The swing motor of our loader sticks out sideways at shoulder height, and people will lean on it. Please give it a guard. The datum is the output axis of its gearbox. The gearbox's flat top is 50 mm above that axis, reaches 50 mm to each side and is 78 mm wide. It has two M6 threads, 12 mm deep, on its centreline, 5 and 35 mm toward the motor. The top plate of the bracket that carries the gearbox lies 76 mm above the axis, and reaches over the gearbox's end away from the motor.

The motor is 80 mm square. It starts 75 mm from the axis, ends at 220 mm, and its upper face is level with the axis. The encoder is in its outer end, which is the part to protect. The plugs are on one side face, and their cables come round from beyond the end, so leave that side and the underside open. Count on 300 N of someone's weight at the free end. Sixty a year.

Two faces need cover, the top and the outer end, so one strip with a single bend does it. It is 76 mm wide, cut by laser and folded on the brake. The roof runs 295 mm, from the gearbox to 250 mm out. The end leg hangs down 125 mm, 25 mm clear of the encoder.

The roof is a cantilever, held only by the gearbox. With 300 N at the end and 200 mm beyond the gearbox's edge, the moment is 60 N m. On 76 x 5 mm that gives 190 MPa, which S355 carries. The end sinks about 5 mm, and there are 50 mm of air above the motor.

Two 6.6 mm holes match the gearbox's threads. The sides stay open for plugs and cooling air, and with two screws out the whole guard slides off outward, past the motor's end. It can't go straight up, as the bracket's plate lies 21 mm above the roof's inner end.

The model, in CadQuery:

```python
"""Motor guard."""

import cadquery as cq

SIDES = (-1, 1)
CLEAR = {4: 4.5, 5: 5.5, 6: 6.6, 8: 9, 10: 11, 12: 13.5, 16: 17.5, 20: 21}
SERVO_80 = (80, 145, 10, 70, 90, 6, 19, 30)
WORM_40 = (40, 50, 50, 71, 78, 25, 18, 28, (6, 11), [(26.5 * i, 26.5 * j) for i in SIDES for j in SIDES], SERVO_80)
GUARD_T, GUARD_HALF, GUARD_SCREWS = 5, 38, (5, 35)
GUARD_LINE = [(250, -70), (250, WORM_40[2] + GUARD_T), (-45, WORM_40[2] + GUARD_T)]


def bend_radius(thickness):
    return 1.5 * thickness


(_, bottom), (right, top), (left, _) = GUARD_LINE
inner = bend_radius(GUARD_T)
outer = inner + GUARD_T

guard = (
    cq.Workplane("XZ")
    .moveTo(right, bottom)
    .lineTo(right, top - outer)
    .tangentArcPoint((right - outer, top), relative=False)
    .lineTo(left, top)
    .lineTo(left, top - GUARD_T)
    .lineTo(right - outer, top - GUARD_T)
    .tangentArcPoint((right - GUARD_T, top - outer), relative=False)
    .lineTo(right - GUARD_T, bottom)
    .close()
    .extrude(GUARD_HALF, both=True)
)

holes = (
    cq.Workplane("XY", origin=(0, 0, WORM_40[2]))
    .pushPoints([(x, 0) for x in GUARD_SCREWS])
    .circle(CLEAR[6] / 2)
    .extrude(GUARD_T)
)

result = guard.cut(holes)
```
